Inside a machine's column, one wall has to carry two circuit boards behind and a small shutter motor whose cam works in front. Coordinates: x from the middle, z from the table, y to the rear. The wall's front face is at y 36, between two uprights whose inner faces are at x ±158; M5 screws come through them at y 50, z 145 and 220. The motor, 380 g and 1.2 N m at most, has its shaft at (84.8, 196.6), an 18 mm pilot and M3 threads 25 mm apart in a square. Two light barriers in front need M3 screws at (61.5, 170.6) and (82.8, 231.5), and 6 mm plugs pass at (52.4, 183.7) and (98.6, 228.7). The boards' front faces lie at y 46, on M3 posts: x -135, -55 and 25 by z 135 and 229; x 81 and 129 by z 133 and 159. Keep within z 110 to 250. 1,200 a year; dry.

The job is to hold many small things in the right places across a 316 mm gap, with little load. A 2 mm galvanised sheet does that: the laser places every hole in one setting, so motor and light barriers agree with each other.

Both ends are bent to the rear as 26 mm flanges that meet the uprights. They carry clinch nuts for M5, so the screws go in from outside and nobody needs a hand in the column. The flanges also stiffen the wall's ends. The motor's 1.2 N m, spread over screws 75 mm apart in height, is only about 16 N.

The sheet is 120 mm high, from z 122 to 242, which covers the larger board's posts and the upper light barrier with some margin.

The pilot hole is 18.2 mm, so the motor is centred by its pilot and not by its screws. The board posts are pressed into 4.2 mm holes, and the front stays flat for the cam.

The model, in CadQuery:

```python
"""Bulkhead."""

from math import cos, radians, sin
import cadquery as cq

CLEAR = {3: 3.4, 4: 4.5, 5: 5.5, 6: 6.6}
CLINCH = {3: (4.2, 6.3, 1.5), 4: (5.4, 7.9, 2.0), 5: (6.4, 8.7, 2.0), 6: (8.7, 11.0, 4.0)}  # hole, body, height
SHEET = 2.0
PIVOT_X, PIVOT_Z = 68, 252
LEVER_ANGLE = 35
LEVER_W = 13
CAM_R = 27
CAM_THROW = 19
CAM_ALONG = 55
CAM_GAP = 3.5
CAM_ASIDE = LEVER_W / 2 + CAM_GAP + CAM_R - CAM_THROW
CAM_X = PIVOT_X + CAM_ALONG * sin(radians(LEVER_ANGLE)) - CAM_ASIDE * cos(radians(LEVER_ANGLE))
CAM_Z = PIVOT_Z - CAM_ALONG * cos(radians(LEVER_ANGLE)) - CAM_ASIDE * sin(radians(LEVER_ANGLE))
CAM_MOTOR_HOLES = [(CAM_X + u * 12.5, CAM_Z + v * 12.5) for u in (-1, 1) for v in (-1, 1)]
VANE_R = 34
CAM_OPEN = 225
CAM_SENSOR_ANGLES = [LEVER_ANGLE + 180 + turn for turn in (0, CAM_OPEN)]
CAM_SENSOR_SCREW, CAM_SENSOR_PLUG = (0, 8), (0, -8)
UPRIGHT_X = 160
BULKHEAD_Y, BULKHEAD_Z = 36, (122, 242)
BULKHEAD_SCREWS = [(50, 145), (50, 220)]
MAIN_BOARD_AT = (-55, 182)
MAIN_HOLES = [(u, v) for u in (-80, 0, 80) for v in (-47, 47)]
SCALE_BOARD_AT = (105, 146)
SCALE_HOLES = [(u, v) for u in (-24, 24) for v in (-13, 13)]
FLANGE = 26  # length, outside


def across(y):
    """The upright plane at y, with x and z as its coordinates; its normal points to the front."""
    return cq.Workplane("XZ", origin=(0, y, 0))


def along(x):
    """The upright plane at x, with y and z as its coordinates; its normal points to the right."""
    return cq.Workplane("YZ", origin=(x, 0, 0))


def around(at, offsets):
    return [(at[0] + u, at[1] + v) for u, v in offsets]


def on_sensors(place):
    """The (x, z) of a place on each of the cam's sensors."""
    u, v = VANE_R + place[0], place[1]
    return [
        (CAM_X + u * cos(a) - v * sin(a), CAM_Z + u * sin(a) + v * cos(a))
        for a in map(radians, CAM_SENSOR_ANGLES)
    ]


BOARD_POSTS = around(MAIN_BOARD_AT, MAIN_HOLES) + around(SCALE_BOARD_AT, SCALE_HOLES)
BETWEEN = UPRIGHT_X - SHEET  # half the width between the uprights
CAM_SENSOR_SCREWS, CAM_SENSOR_PLUGS = on_sensors(CAM_SENSOR_SCREW), on_sensors(CAM_SENSOR_PLUG)


def make_bulkhead():
    low, high = BULKHEAD_Z

    # the sheet and its two flanges, bent at an inside radius of SHEET
    inside = (
        cq.Workplane("XY", origin=(0, BULKHEAD_Y + SHEET, low))
        .box(2 * (BETWEEN - SHEET), FLANGE, high - low, centered=(True, False, False))
        .edges("|Z and <Y")
        .fillet(SHEET)
    )
    wall = (
        cq.Workplane("XY", origin=(0, BULKHEAD_Y, low))
        .box(2 * BETWEEN, FLANGE, high - low, centered=(True, False, False))
        .edges("|Z and <Y")
        .fillet(2 * SHEET)
        .cut(inside)
    )

    # screws to the uprights, through both flanges
    wall = wall.copyWorkplane(along(BETWEEN)).pushPoints(BULKHEAD_SCREWS).hole(CLINCH[5][0])

    for places, d in (
        ([(CAM_X, CAM_Z)], 18.2),
        (CAM_MOTOR_HOLES + CAM_SENSOR_SCREWS, CLEAR[3]),
        (BOARD_POSTS, CLINCH[3][0]),
        (CAM_SENSOR_PLUGS, 6.3),
    ):
        wall = wall.copyWorkplane(across(BULKHEAD_Y)).pushPoints(places).hole(d)
    return wall


result = make_bulkhead()
```
